Needed: the top surface of a satellite trolley's head, one a year. A steel drum under the satellite hangs through it, and four posts stand on it.

Origin on the drum's axis, x to the right, y to the rear, in mm.
- Drum shell 410 across. Its seat ring, 436 across, rests on the surface.
- Steel side plates, 4 thick, stand underneath with their outer faces at x = ±219, back to y = 460.
- A folded steel front plate stands underneath too. The flats of its outer face start at (±219, -345) and would meet at (±173.5, -470), but the bends there are rounded to a radius of 15 outside.
- Each post foot is 80 x 45, with M8 threads from below at x = ±95 and ±145, y = ±335.
- If the posts carried everything, each would bring 515 N.
- Four M8 points for earthing straps, reachable from above.
- The surface must not pass the outer faces of the plates.

The plates underneath fix the outline, 438 wide and 930 long, so what is left to settle is thickness and holes. I laser-cut it from S235 plate, which gives outline, drum hole and screw holes in one go and welds to the plates below. Its two front corners are rounded to a radius of 15, like the front plate's bends: left sharp, they would stand 3.3 mm out past them.

The drum hole is 412, 1 mm clear all round. That leaves only 13 mm beside it, but there the seat ring stands almost directly over the side plates, so the strip hardly bends.

The posts decide the thickness. Each stands 95 mm in from a side plate, so 515 N gives 49 N m across a strip 254 wide at the rear. At 6 mm thick that is 32 MPa.

Post holes are 9 mm for M8. The earthing points are tapped straight into the plate, two near the front edge and two by the sides, clear of the post feet.

CAD program (FreeCAD, mm):

```python
"""Head table."""

import math
import FreeCAD as App
import Part
from FreeCAD import Vector

CLEAR = {3: 3.4, 4: 4.5, 5: 5.5, 6: 6.6, 8: 9, 12: 13.5, 16: 17.5}  # ISO 273 medium
BASE_BACK = 560
COLUMN = 100
ARM_FRONT = -345
HEAD_HALF = 219
HEAD_FRONT = -470
TABLE_T = 6
NOSE_ANGLE = 70
NOSE_BEND = 15  # outside radius of the front plate's bends
EARTH_SCREWS = [(s * x, y) for x, y in ((90, -430), (200, -250)) for s in (-1, 1)]  # for the earthing straps
DRUM_D = 410
POST_X = 120
POST_Y = 335
POST_BOLTS = 50


def cos(a):
    return math.cos(math.radians(a))


def sin(a):
    return math.sin(math.radians(a))


def corners(l, w):
    return [(sx * l / 2, sy * w / 2) for sx in (-1, 1) for sy in (-1, 1)]


NOSE_SIDE = (ARM_FRONT - HEAD_FRONT) / sin(NOSE_ANGLE)
NOSE_HALF = HEAD_HALF - NOSE_SIDE * cos(NOSE_ANGLE)
NOSE_PATH = [(-HEAD_HALF, ARM_FRONT - HEAD_FRONT), (-NOSE_HALF, 0), (NOSE_HALF, 0), (HEAD_HALF, ARM_FRONT - HEAD_FRONT)]
POSTS = corners(2 * POST_X, 2 * POST_Y)

outline = [Vector(x, y + HEAD_FRONT, 0) for x, y in NOSE_PATH]
outline += [Vector(HEAD_HALF, BASE_BACK - COLUMN, 0), Vector(-HEAD_HALF, BASE_BACK - COLUMN, 0)]
table = Part.Face(Part.makePolygon(outline + outline[:1])).extrude(Vector(0, 0, TABLE_T))

# the two front corners
front = [
    e for e in table.Edges
    if abs(e.CenterOfMass.y - HEAD_FRONT) < 0.01 and abs(e.CenterOfMass.z - TABLE_T / 2) < 0.01
]
table = table.makeFillet(NOSE_BEND, front)

holes = [Part.makeCylinder(DRUM_D / 2 + 1, TABLE_T + 2, Vector(0, 0, -1))]
for x, y in POSTS:
    for s in (-1, 1):
        holes.append(Part.makeCylinder(CLEAR[8] / 2, TABLE_T + 2, Vector(x + s * POST_BOLTS / 2, y, -1)))
for x, y in EARTH_SCREWS:
    holes.append(Part.makeCylinder(8 / 2, TABLE_T + 2, Vector(x, y, -1)))

result = table.cut(holes)
Part.show(result)
```
